- Keeps a long compression spring from bowing inside a greased balancer tube.
- Spring: inside diameter 124, wire 18, free length about 825. It works between 743 and 448 long, and is squeezed to 412 if the arm runs into its stop.
- Datum: the face on which the spring's rear end rests. From it a round step, Ø100 × 30, reaches into the spring, with two M5 threads in its side, 12 and 24 from the datum.
- A Ø40 rod runs through the middle and moves with the step.
- The spring's front end rests on a fixed face; this part must never touch that face.
- The coils slide along this part at every stroke.
- Quantity: 200 a year, one in each robot.

Steel coils rub along this part at every stroke, so it is acetal, which slides on steel and does not score the wire. It starts as extruded tube, sawn and faced to length. Such tube comes a millimetre or more oversize outside, and undersize in the bore, so it is turned to 120 mm and bored to 96 mm: a raw skin would take up much of the spring's play.

The outside is 120 mm, which leaves the spring 2 mm a side. The length is 380 mm. At the hardest squeeze the spring is still 412 mm long, so 32 mm stay free in front.

One end is bored to 100.1 mm for 32 mm and slips over the step. Two M5 screws hold it from the side. Their heads sit in counterbores 6 mm deep, below the skin, so that no coil catches on them. Both ends have a 6 mm chamfer, over which the coils slide on and off. The 96 mm bore stands well clear of the rod.

The part in build123d (millimetres):

```python
"""Spring mandrel."""

import math
from collections import namedtuple
from build123d import *

Pad = namedtuple("Pad", "name at d inner stock", defaults=(0, 4))  # a faced circle or ring
Land = namedtuple("Land", "name at w h corner stock", defaults=(20, 4))  # a faced rectangle
Rim = namedtuple("Rim", "name at circles width stock", defaults=(40, 4))  # a faced band along an outline
Bore = namedtuple("Bore", "name at d depth cored lead", defaults=(0, 1))  # cored: the hole that is there before
Holes = namedtuple("Holes", "name at spots d depth thread pitch sink reamed", defaults=(0, 0, None, False))  # thread: its length
Round = namedtuple("Round", "outside inside", defaults=((),))  # a turned outline, as (diameter, z) with z rising
DRAFT = 1.5
CLEAR = {3: 3.4, 4: 4.5, 5: 5.5, 6: 6.6, 8: 9, 10: 11, 12: 13.5, 16: 17.5, 20: 22, 24: 26}
MANDREL_D, MANDREL_BORE, MANDREL_L, MANDREL_SEAT = 120, 96, 380, (100, 30)  # it keeps the slender inner spring from buckling


def polar(r, angle, x=0, y=0):
    return x + r * math.cos(math.radians(angle)), y + r * math.sin(math.radians(angle))


def oblong(w, h, r, x=0, y=0):
    return [(x + i * (w / 2 - r), y + j * (h / 2 - r), r) for i, j in ((1, 1), (-1, 1), (-1, -1), (1, -1))]


def wrap(circles, grow=0):
    """A taut line anticlockwise round circles (x, y, r; a negative r is a hollow): for each its centre, radius, and the angles at which the line arrives and leaves."""
    circles = [(x, y, r + grow) for x, y, r in circles]
    leave = [math.degrees(math.atan2(b[1] - a[1], b[0] - a[0]) - math.acos((a[2] - b[2]) / math.dist(a[:2], b[:2]))) for a, b in zip(circles, circles[1:] + circles[:1])]
    return [(x, y, r, leave[k - 1], leave[k - 1] + ((leave[k] - leave[k - 1]) % 360 if r >= 0 else -((leave[k - 1] - leave[k]) % 360))) for k, (x, y, r) in enumerate(circles)]


def outline(circles, grow=0):
    arcs = [[(*polar(r, a, x, y), 0) for a in (a0, (a0 + a1) / 2, a1)] for x, y, r, a0, a1 in wrap(circles, grow)]
    return Face(Wire([edge for a, b in zip(arcs, arcs[1:] + arcs[:1]) for edge in (Edge.make_three_point_arc(*a), Edge.make_line(a[2], b[0]))]))


def slab(circles, z0, z1, parting=None, edge=(0, 0), at=Plane.XY):
    """An outline raised from z0 to z1, drafted away from the parting, with its lower and upper edges rounded."""
    levels = [z0, parting, z1] if parting is not None and z0 < parting < z1 else [z0, z1]
    lean = lambda z: 0 if parting is None else -abs(z - parting) * math.tan(math.radians(DRAFT))
    with BuildPart() as block:
        loft([Pos(0, 0, z) * outline(circles, lean(z)) for z in levels], ruled=True)
        for end, radius in zip((0, -1), edge):
            if radius:
                fillet(block.faces().sort_by(Axis.Z)[end].edges(), radius)
    return at * block.part


def spun(points, at=Plane.XY):
    """A closed outline of (radius, z) or (radius, z, corner radius), revolved about the plane's normal."""
    with BuildPart() as ring:
        with BuildSketch(Plane.XZ) as half:
            with BuildLine():
                Polyline(*[p[:2] for p in points], close=True)
            make_face()
            for r, z, corner in [p for p in points if len(p) == 3]:
                fillet(half.vertices().sort_by_distance((r, z, 0))[0], corner)
        revolve(axis=Axis.Z)
    return at * ring.part


def stepped(z, *steps, lead=1, inside=False):
    """The outline of steps (diameter, length) from z upward, with a lead-in on every outer corner."""
    points, way = [], -1 if inside else 1
    for k, (d, length) in enumerate(steps):
        first, last = (j in (-1, len(steps)) or way * (d - steps[j][0]) > 2 * lead for j in (k - 1, k + 1))
        points += [(d - 2 * way * lead, z), (d, z + lead)] if first else [(d, z)]
        z += length
        points += [(d, z - lead), (d - 2 * way * lead, z)] if last else [(d, z)]
    return points


def half_section(shape):
    inside = shape.inside or [(0, shape.outside[0][1]), (0, shape.outside[-1][1])]
    return Face(Wire.make_polygon([(d / 2, 0, z) for d, z in [*shape.outside, *inside[::-1]]]))


def cut_of(f):
    """The metal that a machined feature takes away."""
    if isinstance(f, Pad):
        return [spun([(f.inner / 2, 0), (f.d / 2, 0), (f.d / 2, f.stock + 1), (f.inner / 2, f.stock + 1)], f.at)]
    if isinstance(f, Land):
        return [slab(oblong(f.w, f.h, f.corner), 0, f.stock + 1, at=f.at)]
    if isinstance(f, Rim):
        return [slab([(x, y, r + f.width / 2) for x, y, r in f.circles], 0, f.stock + 1, at=f.at)]
    if isinstance(f, Bore):
        mouth = [(f.d / 2, -f.lead), (f.d / 2 + f.lead, 0)] if f.lead else [(f.d / 2, 0)]
        return [spun([(0, -f.depth), (f.d / 2, -f.depth), *mouth, (0, 0)], f.at)]
    r, tip = (f.d - f.pitch) / 2, 118 if f.depth > 10 * f.d else 140
    side = [(0, -f.depth - r / math.tan(math.radians(tip / 2))), (r, -f.depth)]
    if f.thread >= f.depth:
        side = [(0, -f.depth), (f.d / 2, -f.depth)]
    elif f.thread:
        side += [(r, -f.thread), (f.d / 2, -f.thread)]
    side += [(f.d / 2, -f.sink[1]), (f.sink[0] / 2, -f.sink[1]), (f.sink[0] / 2, 0)] if f.sink else [(f.d / 2, 0)]
    hole = spun([*side, (0, 0)])
    return [f.at.location * Pos(x, y) * hole for x, y in f.spots]


def machine(*set_ups):
    """Cuts machined features from the part that is being built: faces and bores one by one, then all holes."""
    features = [f for set_up in set_ups for f in set_up]
    for f in features:
        if not isinstance(f, Holes):
            add(cut_of(f), mode=Mode.SUBTRACT)
    if holes := [hole for f in features if isinstance(f, Holes) for hole in cut_of(f)]:
        add(holes, mode=Mode.SUBTRACT)


def radial(r, z, angle):
    return Plane((*polar(r, angle), z), (0, 0, 1), (*polar(1, angle), 0))


def turned(shape, *features):
    """A turned piece: its half section revolved, then the holes."""
    with BuildPart() as piece:
        revolve(half_section(shape), Axis.Z)
        machine(features)
    return piece.part


MANDREL = Round(stepped(0, (MANDREL_D, MANDREL_L), lead=6), stepped(0, (MANDREL_SEAT[0] + 0.1, MANDREL_SEAT[1] + 2), (MANDREL_BORE, MANDREL_L - MANDREL_SEAT[1] - 2), inside=True))
MANDREL_SCREWS, MANDREL_SINK = [(12, 0), (24, 0)], 6
MANDREL_HOLES = [Holes("screws", radial(MANDREL_D / 2, 0, 0), MANDREL_SCREWS, CLEAR[5], 12, sink=(10, MANDREL_SINK))]

result = turned(MANDREL, *MANDREL_HOLES)
```
